We need the closed end for a thin probe sheath that stands in a gas stream. The sheath is 316L tube, 3.2 mm outside and 2.2 mm bore; its cut end face is the datum. Inside it sits a ceramic sensing element, 2 mm across and 10 mm long, which should rest close to the end and always at the same depth, since the depth affects the calibration. The joint must be gas-tight for good: the gas is at up to 40 bar, 60 bar at proof test, and between -40 and 180 °C. The inside of the sheath is at air pressure. Wiping with a cloth and solvent must not catch on the end. Each meter has two probes, so this comes to 6,000 a year.

The tip is a small plug turned from bright 316L bar, the sheath's own steel, so that the two can be laser-welded edge to edge.

A spigot, 2.15 mm across and 1 mm long, enters the bore. It centres the tip and backs the weld. Its flat end is also the stop for the element, which therefore always sits 1 mm inside the sheath's end.

Outside, the tip matches the sheath's 3.2 mm and is 1.5 mm long. Its edge has a radius of 1.2 mm, so a cloth slides off, and 0.3 mm of straight side is left next to the weld. At 60 bar the end is pushed in with 6 x 8.04 = 48 N. Over the sheath's 4.2 mm² of wall that is 11 MPa, so the joint is lightly loaded.

The model, in CadQuery:

```python
"""Sheath tip."""

import cadquery as cq

PLAY = 0.05  # taken off the spigot's diameter
SHEATH_D = 3.2
SHEATH_BORE = 2.2
TIP_L, TIP_IN, TIP_ROUND = 1.5, 1, 1.2

r, spigot = SHEATH_D / 2, (SHEATH_BORE - PLAY) / 2
tip = (
    cq.Workplane("XZ")
    .moveTo(0, -TIP_L)
    .lineTo(r - TIP_ROUND, -TIP_L)
    .tangentArcPoint((r, -TIP_L + TIP_ROUND), relative=False)
    .lineTo(r, 0)
    .lineTo(spigot, 0)
    .lineTo(spigot, TIP_IN)
    .lineTo(0, TIP_IN)
    .close()
    .revolve(360, (0, 0, 0), (0, 1, 0))
)

result = tip
```
